- Main tube of an archery scope; everything mounts on it. 1,500 a year, light, little tooling money.
- Datum: bore axis; depths from the scope's front face; angles anticlockwise from the archer's right.
- Shade: flange to depth 3.5, its back seated on the tube's front face; Ø36.8 sleeve to depth 18.9; tabs at radius 22.05 to 23.6 (24 at the bottom), ending at depth 11. #4-40 screws at depth 6.2 (0°, 90°, 180°) and 8.3 (270°).
- Level, fitted from the front: Ø7 vial 13.8 below the axis, depth 8.3, turning ±1.5°. Its 9 mm thick cradle leaves 20 mm of width at the bottom.
- Dot's ring: Ø37.1, bore 32.5, depths 20 to 24.6. Its fibre, at 21.8 to 23.8, needs daylight from above and below. #2-56 screw at −20°, depth 21.2.
- Retainer: M38 × 0.75, from depth 24.6; rim at 29.8.
- Sight rod: #10-32, either side, depth 16.5; 12.7 mm washer.
- Knock: 50 N.

Nearly every fit is round and on one axis, so I turn the body from 6061 tube and mill the rest. No die is needed, and aluminium keeps it light.

A 1 mm step at depth 19 to 20 seats the dot's ring. The thread behind it leaves a 1 mm wall, and the tube ends at 29.5, 0.3 mm short of the retainer's rim.

The ears are milled from a turned band. Their flats, at 23.65 mm, lift the rod's washer just clear of the tabs and give 5.15 mm of thread. All tapped holes go through.

The vial's slot is 8.2 mm high, which gives 0.6 mm above and below for trim. It is open to the front, and a 19.5 mm tongue stays under it for the clamp screw.

Two 2.5 mm windows light the fibre. The side walls left between them are 25 mm high and 1.4 mm thick or more: 50 N at the retainer's end, 13 mm away, gives only about 2 MPa.

CAD program (CadQuery, mm):

```python
"""Body."""

from math import acos, cos, degrees, radians, sin
import cadquery as cq

SCREW_D = 2.84
MOUNT_D = 4.83
SET_D = 2.18
THREAD_D = 38
EDGE = 0.3
THROAT_R = 16.25
FLANGE_Y = 3.5
LOBES = 4
LOBE_R = 24
TAB_END = 11
BUTTON_Y, BUTTON_ANGLES, LEVEL_Y = 6.2, (0, 90, 180), 8.3
SCREWS = [(angle, BUTTON_Y) for angle in BUTTON_ANGLES] + [(270, LEVEL_Y)]
SLEEVE_END = 18.9
VIAL_D = 7
VIAL_Z = -13.8
TRIM_ROOM = 0.6
CUT_TOP = VIAL_Z + VIAL_D / 2 + TRIM_ROOM
HOLDER_T = 9
BORE_R, SPIGOT_R = 18.5, 22
BAND_R, EAR_R, EAR_Y, EAR_ANGLE, EAR_CORNER = LOBE_R + 0.5, 23.8, TAB_END + 0.2, 30, 4  # the ears are cut from a turned band
WAIST_R, BARREL_R, EAR_END, BODY_END = 20.1, 20, 23.3, 29.5
HOLLOWS, HOLLOW_W, HOLLOW_FOOT = 2, 6, 25  # the spigot is lightened between the upper tabs
MOUNT_X, MOUNT_Y, MOUNT_W = 23.65, 16.5, 9.5  # flat for the rod's #10-32 lock nut, with room for a ring spanner whose head is 15 mm across
STEP_Y, STEP_END, SEAT_R = SLEEVE_END + 0.1, 20, 18.6
CUT_Y, CUT_W, TONGUE_W = LEVEL_Y + HOLDER_T / 2 + 0.4, VIAL_D + 2 * TRIM_ROOM, 19.5
WINDOW_Y, WINDOW_W, WINDOW_Z = 22.8, 2.5, 12.5
SET_Y, SET_ANGLE = STEP_END + 1.2, -20  # the set screw that keeps the pin in place while the lens is out
CARRIER_T = 4.6
RETAINER_Y = STEP_END + CARRIER_T


def across(y):
    """The plane square to the axis at depth y, as the archer sees it; its normal points at him."""
    return cq.Workplane("XZ", origin=(0, y, 0))


def radial(r, angle, y):
    """The plane that faces outward at radius r and depth y, so many degrees from the right; its y runs along the axis."""
    c, s = cos(radians(angle)), sin(radians(angle))
    return cq.Workplane(cq.Plane(origin=(r * c, y, r * s), xDir=(s, 0, -c), normal=(c, 0, s)))


def polar(r, angle):
    return (r * cos(radians(angle)), r * sin(radians(angle)))


def ears():
    """The waist with an ear on each side, whose flanks run tangent to it."""
    root = EAR_ANGLE + degrees(acos(WAIST_R / EAR_R))
    flat = MOUNT_W / 2
    crown_x, crown_y = polar(EAR_R, EAR_ANGLE)
    waist_x, waist_y = polar(WAIST_R, root)
    return (
        across(EAR_END)
        .moveTo(MOUNT_X, -flat)
        .lineTo(MOUNT_X, flat)
        .radiusArc((crown_x, crown_y), -EAR_R)
        .lineTo(waist_x, waist_y)
        .radiusArc((-waist_x, waist_y), -WAIST_R)
        .lineTo(-crown_x, crown_y)
        .radiusArc((-MOUNT_X, flat), -EAR_R)
        .lineTo(-MOUNT_X, -flat)
        .radiusArc((-crown_x, -crown_y), -EAR_R)
        .lineTo(-waist_x, -waist_y)
        .radiusArc((waist_x, -waist_y), -WAIST_R)
        .lineTo(crown_x, -crown_y)
        .radiusArc((MOUNT_X, -flat), -EAR_R)
        .close()
        .extrude(EAR_END - TAB_END)
        .edges("|Y")
        .filter(lambda e: abs(abs(e.Center().z) - crown_y) < 0.01)
        .fillet(EAR_CORNER)
    )


body = (
    cq.Workplane("XY")
    .polyline([
        (BORE_R + EDGE, FLANGE_Y), (SPIGOT_R - EDGE, FLANGE_Y), (SPIGOT_R, FLANGE_Y + EDGE), (SPIGOT_R, EAR_Y), (BAND_R, EAR_Y),
        (BAND_R, EAR_END), (BARREL_R, EAR_END), (BARREL_R, BODY_END - EDGE), (BARREL_R - EDGE, BODY_END), (THREAD_D / 2, BODY_END),
        (THREAD_D / 2, RETAINER_Y), (SEAT_R, RETAINER_Y), (SEAT_R, STEP_END), (THROAT_R, STEP_END), (THROAT_R, STEP_Y),
        (BORE_R, STEP_Y), (BORE_R, FLANGE_Y + EDGE),
    ])
    .close()
    .revolve(360, (0, 0, 0), (0, 1, 0))
)
body = body.cut(across(EAR_END).circle(BAND_R + 1).extrude(EAR_END - TAB_END).cut(ears()))

hollow_end, hollow_mid = 360 / LOBES - HOLLOW_FOOT, 180 / LOBES
hollow = (
    across(EAR_Y)
    .moveTo(*polar(BARREL_R + HOLLOW_W, HOLLOW_FOOT))
    .threePointArc(polar(BARREL_R + HOLLOW_W, hollow_mid), polar(BARREL_R + HOLLOW_W, hollow_end))
    .tangentArcPoint(polar(BARREL_R, hollow_end), relative=False)
    .threePointArc(polar(BARREL_R, hollow_mid), polar(BARREL_R, HOLLOW_FOOT))
    .tangentArcPoint(polar(BARREL_R + HOLLOW_W, HOLLOW_FOOT), relative=False)
    .close()
    .extrude(EAR_Y)
)
for i in range(HOLLOWS):
    body = body.cut(hollow.rotate((0, 0, 0), (0, -1, 0), i * 360 / LOBES))

# Slot for the vial, over a tongue for the cap screw, and the two windows that light the fibre
slot = cq.Workplane("XY").box(2 * LOBE_R, CUT_Y, LOBE_R, centered=(True, False, False)).translate((0, 0, CUT_TOP - LOBE_R))
tongue = (
    cq.Workplane("XY")
    .box(TONGUE_W, CUT_Y, LOBE_R, centered=(True, False, False))
    .translate((0, 0, CUT_TOP - CUT_W - LOBE_R))
)
body = body.cut(slot.cut(tongue))
for angle in (90, 270):
    body = body.cut(radial(WINDOW_Z, angle, WINDOW_Y).box(2 * BAND_R, WINDOW_W, BARREL_R, centered=(True, True, False)))

# Tapped holes for the screws, the rod and the set screw
for angle, y in SCREWS:
    body = body.cut(radial(SPIGOT_R, angle, y).circle(SCREW_D / 2).extrude(THROAT_R - SPIGOT_R))
for angle in (0, 180):
    body = body.cut(radial(MOUNT_X, angle, MOUNT_Y).circle(MOUNT_D / 2).extrude(THROAT_R - MOUNT_X))
body = body.cut(radial(BAND_R, SET_ANGLE, SET_Y).circle(SET_D / 2).extrude(THROAT_R - BAND_R))

result = body
```
